A robot that cleans windows carries a washable cloth with a looped back. Along each of its two ends we need a strip that grips the cloth, lets the user peel it off, and lasts through many washes.

The strip lies between a flat plastic carrier and the cloth's back, 2 mm apart. Taking distances outward from the robot's centre line, the carrier has a sealing ridge that ends at 103 mm, and the cloth ends at 119 mm. Lengthwise, the cloth's corner notches begin 93 mm either side of the middle. Two screws are reached from below through 8 mm holes in the carrier, 110 mm out and 70 mm either side of the middle; a driver must pass with the strip in place.

The cloth drags with up to 12 N in all, shared by four strips round it. It is damp in use. We build 60,000 of these a year.

Hook tape suits a looped cloth: it holds in shear and peels by hand. I use self-adhesive nylon tape, 2 mm thick to fill the gap, and cut it on a steel-rule die.

The strip is 184 mm long and 13.5 wide. It lies from 105 to 118.5 mm out, clear of the sealing ridge and just inside the cloth's edge. Its ends stop 1 mm short of the corner notches, so no hooks show.

Round holes for the driver would leave a sliver of 1 mm at the inner edge. So each becomes an 8 mm notch, open inward, with a round end centred 110 mm out; 4.5 mm of tape remains outside it.

About 2,350 mm² is left to grip. With 3 N a strip the shear is near 0.001 N/mm², so peeling, not drag, is what the tape has to stand. The corners are rounded by 1 mm.

CAD program (build123d, mm):

```python
"""End hook strip. The origin is the strip's middle, 111.75 mm out from the robot's centre line; x runs along the strip, +y points outward, and z = 0 is the hook face, toward the cloth."""

from build123d import *

CORNERS = ((1, 1), (-1, 1), (-1, -1), (1, -1))


def fourfold(x, y):
    return [(sx * x, sy * y) for sx, sy in CORNERS]


TOWER_Y = 110.0
TOWERS = [*fourfold(TOWER_Y, 70), (0, TOWER_Y), (0, -TOWER_Y)]  # the cover's screws
DRIVER_D = 8.0  # the way to the cover's screws
HOOK_T, HOOK_EDGE = 2.0, 118.5
HOOK_HALF, HOOK_W = 92.0, 13.5  # half the length, and the width; the strip lies outside the carrier's sealing ridge
screws = [y for x, y in TOWERS if x > 0]

with BuildPart() as strip:
    with BuildSketch():
        RectangleRounded(2 * HOOK_HALF, HOOK_W, 1)
        with Locations(*[(along, TOWER_Y - HOOK_EDGE + HOOK_W / 2 - DRIVER_D / 2) for along in screws]):
            SlotCenterToCenter(DRIVER_D, DRIVER_D, 90, mode=Mode.SUBTRACT)
    extrude(amount=HOOK_T)

result = strip.part
```
